- End stop for a robot's vertical tool shaft, Ø25. The same piece serves at both ends, two per robot, so 800 a year.
- Upper place: top face flush with the shaft's end. A 2 mm wire ring sits half-sunk in a round groove, 3.5 mm below that end.
- Lower place: underside 29 mm above the tool end, where the shaft has no ring groove. Its height must be adjustable.
- Each carries a rubber ring, Ø51 outside, Ø26 bore, on the face toward the robot.
- The collars dive into bores of Ø57 below and Ø62 above, and turn there with the shaft.
- Load on the upper one: 1,430 N downward from weight and drive, more on impact.
- Visible, unpainted, indoors.

The lower collar has to be set by height, so the piece clamps: one 1.5 mm slit and an M5 screw across it, 17.5 mm from the axis. At 52 mm diameter and 16 mm height, the screw's head and tip both stay inside the outline, so nothing catches in the 57 mm bore.

For the upper place I do not rely on friction. A recess in the top face, 27.2 mm across, ends in a 45° cone that bears on the wire ring from outside and below. The load presses the ring into its groove, and the recess wall keeps it from opening. On the half-sunk wire, 1,430 N spreads over about 50 mm² of groove, less the ball grooves and the ring's gap, or 29 MPa.

At the lower place the recess simply lies under the rubber. Stainless 303 turns well and needs no coating. Turning gives the form; slit, counterbore and thread follow in a vise.

The part in build123d (millimetres):

```python
"""Stop collar."""

from math import sqrt
from build123d import *

UP = (Align.CENTER, Align.CENTER, Align.MIN)
DOWN = (Align.CENTER, Align.CENTER, Align.MAX)
CENTRE = [(0, 0)]
CLEAR = {3: 3.4, 4: 4.5, 5: 5.5, 6: 6.6, 8: 9, 12: 14}
LEAD_IN = 0.5
QUILL_D = 25
COLLAR_D = 52
COLLAR_H = 16
COLLAR_SCREW_X = 17.5
COLLAR_SEAT = 7
SLIT = 1.5
SNAP_WIRE = 2
SNAP_PLAY = 0.1
SNAP_SUNK = 3.5


def holes(points, z, d, depth, on=Plane.XY):
    """Plain holes down from z; a negative depth goes up."""
    with Locations(on):
        with Locations(*[(x, y, z) for x, y in points]):
            Cylinder(d / 2, abs(depth), align=DOWN if depth > 0 else UP, mode=Mode.SUBTRACT)


def section(*points):
    """Half the section of a round piece, as (radius, z)."""
    return Face(Wire.make_polygon([(r, 0, z) for r, z in points]))


COLLAR_SIDE = Plane((COLLAR_SCREW_X, 0, COLLAR_H / 2), x_dir=(1, 0, 0), z_dir=(0, -1, 0))
COLLAR_COUNTERBORE = 9


def snap_seat():
    """The collar's recess for the wire ring, from its top: a bore, and a 45 deg cone that bears on the wire."""
    bore, wall = QUILL_D / 2, (QUILL_D + SNAP_WIRE) / 2 + SNAP_PLAY
    low = COLLAR_H - SNAP_SUNK - SNAP_WIRE / sqrt(2)
    return [(wall + LEAD_IN, COLLAR_H), (wall, COLLAR_H - LEAD_IN), (wall, low + wall - bore), (bore, low)]


with BuildPart() as collar:
    Cylinder(COLLAR_D / 2, COLLAR_H, align=UP)
    holes(CENTRE, COLLAR_H, QUILL_D, COLLAR_H)
    chamfer(collar.edges().filter_by(GeomType.CIRCLE), LEAD_IN)
    revolve(section(*snap_seat(), (0, snap_seat()[-1][1]), (0, COLLAR_H)), mode=Mode.SUBTRACT)
    Box(COLLAR_D, SLIT, COLLAR_H, align=(Align.MIN, Align.CENTER, Align.MIN), mode=Mode.SUBTRACT)
    holes(CENTRE, COLLAR_SEAT, COLLAR_COUNTERBORE, -COLLAR_D, COLLAR_SIDE)
    holes(CENTRE, 0, CLEAR[5], -COLLAR_SEAT, COLLAR_SIDE)
    holes(CENTRE, 0, 5, COLLAR_D, COLLAR_SIDE)

result = collar.part
```
